This shaft carries a motorcycle's starter clutch and drives an accessory. Heights run from its end in the side cover; nothing may stand below 0.
- 0 to 7 mm: ball bearing 17 x 30 x 7.
- 11.5 to 29 mm: pressed-on gear, bore 20 H6, with a 6 x 6 x 14 key centred at 19.5 mm. A 20 x 1.2 retaining ring lies below it.
- 31 to 47 mm: needles running on 25 mm.
- 50.3 to 85 mm: crankcase bore 25 H7, oil feed at 65.5 mm. The shaft enters it accessory end first.
- Centred at 127 mm, overhung: 12 teeth, module 1.5, shift +0.35, 20 degrees, passing 2 N m.
- Bring 1 to 2 l/min of oil at 3 bar from the feed to the gap at 47 to 49 mm. Peaks reach 5 bar.
- Each support carries up to 2.3 kN in a stall; speed 5,000 rev/min, in hot oil.
- 30,000 a year.

Needles run directly on this shaft, so it needs a hard, ground surface. It is forged in 16MnCr5, turned, hobbed, carburised and ground.

The journal is 24.97 mm, which suits both the needles and the crankcase bore. Its lower shoulder locates the gear, whose seat is 20.03 mm for a press fit. Grinding reliefs lie under both shoulders.

The neck is 12.2 mm, below the pinion's 15.3 mm root circle, so the hob runs out freely. The accessory's 237 N at a 36 mm lever bends it with 48 MPa. The pinion, 22 mm across, passes the 25 mm bore.

A 7 mm wide groove collects the oil. A 3 mm hole leads it to a 7 mm gallery, threaded M8 x 1 at the end for a plug that stays inside. The outlet at 48 mm is a 1.2 mm jet, about 1.3 l/min at 3 bar. A 2 mm entry from outside leaves it under 2 mm long, so its inner edge can be deburred.

The model, in FreeCAD:

```python
"""Shaft."""

from math import acos, cos, pi, radians, sin, sqrt, tan
import FreeCAD as App
import Part
from FreeCAD import Vector


class Teeth:
    def __init__(self, module, count, shift, tip_d, backlash):
        self.module = module
        self.count = count
        self.shift = shift
        self.tip_d = tip_d
        self.backlash = backlash


PRESSURE_ANGLE = 20
PINION_TEETH = Teeth(1.5, 12, 0.35, 22, 0.08)
EDGE, ROOT_R = 0.5, 1  # usual chamfer, and radius at a shoulder
HSS_POINT, CARBIDE_POINT = 118, 140
BEARING_BORE = 25
BALL_BORE = 17
BALL_W = 7
RING_BORE = 19
RING_GROOVE_W = 1.3
PLUG_D = 8
PLUG_PITCH = 1
KEY_W = 6
KEY_L = 14
KEYWAY_SHAFT = 3.5
LOWER_Z = 11.5
SEAT_Z = 29  # the shaft's shoulder, which meets the lower gear's upper face
SHAFT_L, PINION_W, PINION_EDGE = 130, 6, 0.3
JOURNAL_D, JOURNAL_TOP = BEARING_BORE - 0.03, 85.5  # 25 f6, for the needles and a plain 25 H7 crankcase bore
NECK_D, NECK_TOP_D, NECK_STEP_Z, NECK_R = 12.2, 11.8, 111.5, 5.5
GROOVE_Z, GROOVE_W, GROOVE_D, GROOVE_FLANK = 65.5, 7, 23, 1.5
BORE_D, CENTRE_D, CENTRE_ANGLE, OIL_HOLE_D = 6, 7.8, 60, 3
MOUTH_D, MOUTH_ANGLE = 8.6, 120  # the chamfer that protects the pinion's centre
TOP_BORE_L = 15
GALLERY_D = PLUG_D - PLUG_PITCH
GALLERY_L = GROOVE_Z + 3
GALLERY_CENTRE_D = 10
PLUG_THREAD_L = 12
JET_D, JET_Z = 1.2, 48  # meters about 1.3 l/min into the gap above the needles, clear of their track
JET_ENTRY_D, JET_L = 2, 2  # counter-drilled, so that a deburring tool reaches through the short jet
JET_ENTRY_X = GALLERY_D / 2 + JET_L
END_D, END_L = BALL_BORE + 0.01, BALL_W  # k5 seat and shoulder for the ball bearing
HUB_BORE = 20  # H6
SEAT_D, KEY_Z = HUB_BORE + 0.03, 19.5  # r6: the lower gear is pressed on over its whole length
RELIEF_W, RELIEF_DEPTH, RELIEF_R = 2, 0.3, 0.5  # run-out for the grinding wheel at both shoulders

X_AXIS, Y_AXIS, Z_AXIS = Vector(1, 0, 0), Vector(0, 1, 0), Vector(0, 0, 1)


def polar(radius, angle):
    return Vector(radius * cos(angle), radius * sin(angle), 0)


def half_tooth(teeth, radius):
    """Half the angle that a tooth takes up at this radius."""
    pressure = radians(PRESSURE_ANGLE)
    pitch_r = teeth.module * teeth.count / 2
    thick = teeth.module * (pi / 2 + 2 * teeth.shift * tan(pressure)) - teeth.backlash
    roll = acos(min(1, pitch_r * cos(pressure) / radius))
    return thick / (2 * pitch_r) + tan(pressure) - pressure - tan(roll) + roll


def spline(points):
    curve = Part.BSplineCurve()
    curve.interpolate(points)
    return curve.toShape()


def tooth_gaps(teeth, width, z):
    """All the gaps of a hobbed wheel, with a tooth on +x. Flanks are involutes, and radial inside the base circle."""
    root_r = teeth.module * (teeth.count / 2 + teeth.shift - 1.25)
    base_r = teeth.module * teeth.count / 2 * cos(radians(PRESSURE_ANGLE))
    end_r = teeth.tip_d / 2 + 0.2
    radii = root_r, *[base_r + (end_r - base_r) * (k / 6) ** 2 for k in range(7)]
    root, *flank = [polar(r, pi / teeth.count - half_tooth(teeth, r)) for r in radii]
    other_root = Vector(root.x, -root.y, 0)
    other_flank = [Vector(p.x, -p.y, 0) for p in reversed(flank)]
    outline = Part.Wire([
        Part.makeLine(root, flank[0]),
        spline(flank),
        Part.Arc(flank[-1], Vector(end_r, 0, 0), other_flank[0]).toShape(),
        spline(other_flank),
        Part.makeLine(other_flank[-1], other_root),
        Part.Arc(other_root, Vector(root_r, 0, 0), root).toShape(),
    ])
    gap = Part.Face(outline).extrude(Vector(0, 0, width))
    root_edges = [e for e in gap.Edges if abs(e.CenterOfMass.x - root.x) < 1e-4]
    gap = gap.makeFillet(0.2 * teeth.module, root_edges)
    return [
        gap.rotated(Vector(), Z_AXIS, (k + 0.5) * 360 / teeth.count).translated(Vector(0, 0, z))
        for k in range(teeth.count)
    ]


def drill_point(d, angle):
    return d / 2 / tan(radians(angle / 2))


def countersink(d, angle):
    """A cone from the origin along z."""
    return Part.makeCone(d / 2, 0, drill_point(d, angle))


def drilled(d, depth, angle=HSS_POINT):
    """What a drill takes out, from the origin along z."""
    point = countersink(d, angle).translated(Vector(0, 0, depth))
    return Part.makeCylinder(d / 2, depth).fuse(point)


def turned(outline):
    """Revolves an outline of x and z around z. A third number is the radius in a square corner."""
    corners = [Vector(x, 0, z) for x, z, *_ in outline]
    edges = []
    start = corners[0]
    for k in range(1, len(corners)):
        corner = corners[k]
        if len(outline[k]) == 3:
            radius = outline[k][2]
            back = (corners[k - 1] - corner).normalize() * radius
            ahead = (corners[k + 1] - corner).normalize() * radius
            middle = corner + (back + ahead) * (1 - sqrt(0.5))
            edges.append(Part.makeLine(start, corner + back))
            edges.append(Part.Arc(corner + back, middle, corner + ahead).toShape())
            start = corner + ahead
        else:
            edges.append(Part.makeLine(start, corner))
            start = corner
    edges.append(Part.makeLine(start, corners[0]))
    return Part.Face(Part.Wire(edges)).revolve(Vector(), Z_AXIS, 360)


end_r, seat_r, journal_r = END_D / 2, SEAT_D / 2, JOURNAL_D / 2
neck_r, top_r, pinion_r = NECK_D / 2, NECK_TOP_D / 2, PINION_TEETH.tip_d / 2
pinion_z = SHAFT_L - PINION_W
end_relief_r, seat_relief_r = end_r - RELIEF_DEPTH, seat_r - RELIEF_DEPTH
low, high = GROOVE_Z - GROOVE_W / 2, GROOVE_Z + GROOVE_W / 2

shaft = turned([
    (0, 0),
    # Seat of the ball bearing
    (end_r - EDGE, 0),
    (end_r, EDGE),
    (end_r, END_L - RELIEF_W),
    (end_relief_r, END_L - RELIEF_W / 2),
    (end_relief_r, END_L, RELIEF_R),
    # Seat of the lower gear, with the retaining ring's groove
    (seat_r - EDGE, END_L),
    (seat_r, END_L + EDGE),
    (seat_r, LOWER_Z - RING_GROOVE_W),
    (RING_BORE / 2, LOWER_Z - RING_GROOVE_W),
    (RING_BORE / 2, LOWER_Z),
    (seat_r, LOWER_Z),
    (seat_r, SEAT_Z - RELIEF_W),
    (seat_relief_r, SEAT_Z - RELIEF_W / 2),
    (seat_relief_r, SEAT_Z, RELIEF_R),
    # Journal, with the oil groove
    (journal_r - EDGE, SEAT_Z),
    (journal_r, SEAT_Z + EDGE),
    (journal_r, low),
    (GROOVE_D / 2, low + GROOVE_FLANK),
    (GROOVE_D / 2, high - GROOVE_FLANK),
    (journal_r, high),
    (journal_r, JOURNAL_TOP - EDGE),
    (journal_r - EDGE, JOURNAL_TOP),
    # Neck
    (neck_r, JOURNAL_TOP, NECK_R),
    (neck_r, NECK_STEP_Z),
    (top_r, NECK_STEP_Z + EDGE),
    (top_r, pinion_z, ROOT_R),
    # Pinion
    (pinion_r - PINION_EDGE, pinion_z),
    (pinion_r, pinion_z + PINION_EDGE),
    (pinion_r, SHAFT_L - PINION_EDGE),
    (pinion_r - PINION_EDGE, SHAFT_L),
    (0, SHAFT_L),
])
# Turn the seam into a tooth gap, away from the keyway and the oil holes
shaft = shaft.rotated(Vector(), Z_AXIS, 180 - 180 / PINION_TEETH.count)
shaft = shaft.cut(tooth_gaps(PINION_TEETH, PINION_W, pinion_z))

keyway_x = HUB_BORE / 2 - KEYWAY_SHAFT
key_r = KEY_W / 2
key_low, key_high = KEY_Z - KEY_L / 2, KEY_Z + KEY_L / 2
a = Vector(keyway_x, -key_r, key_low + key_r)
b = Vector(keyway_x, key_r, key_low + key_r)
c = Vector(keyway_x, key_r, key_high - key_r)
d = Vector(keyway_x, -key_r, key_high - key_r)
slot = Part.Wire([
    Part.Arc(a, Vector(keyway_x, 0, key_low), b).toShape(),
    Part.makeLine(b, c),
    Part.Arc(c, Vector(keyway_x, 0, key_high), d).toShape(),
    Part.makeLine(d, a),
])
keyway = Part.Face(slot).extrude(Vector(KEY_W, 0, 0))
shaft = shaft.cut(keyway)

# The bore in the pinion, and the oil gallery; each starts in a centre
for tool in (
    countersink(CENTRE_D, CENTRE_ANGLE),
    drilled(BORE_D, TOP_BORE_L, CARBIDE_POINT),
    countersink(MOUTH_D, MOUTH_ANGLE),
):
    shaft = shaft.cut(tool.rotated(Vector(), X_AXIS, 180).translated(Vector(0, 0, SHAFT_L)))
shaft = shaft.cut(countersink(GALLERY_CENTRE_D, CENTRE_ANGLE))
shaft = shaft.cut(drilled(GALLERY_D, GALLERY_L, CARBIDE_POINT))
shaft = shaft.cut(Part.makeCylinder(PLUG_D / 2, PLUG_THREAD_L))  # M8 x 1 taper thread, drawn parallel

oil_hole = Part.makeCylinder(OIL_HOLE_D / 2, JOURNAL_D, Vector(0, 0, GROOVE_Z), X_AXIS)
jet = Part.makeCylinder(JET_D / 2, JOURNAL_D, Vector(0, 0, JET_Z), X_AXIS)
jet_entry = (
    drilled(JET_ENTRY_D, JOURNAL_D - JET_ENTRY_X)
    .rotated(Vector(), Y_AXIS, -90)
    .translated(Vector(JOURNAL_D, 0, JET_Z))
)
result = shaft.cut(oil_hole).cut(jet).cut(jet_entry)
Part.show(result)
```
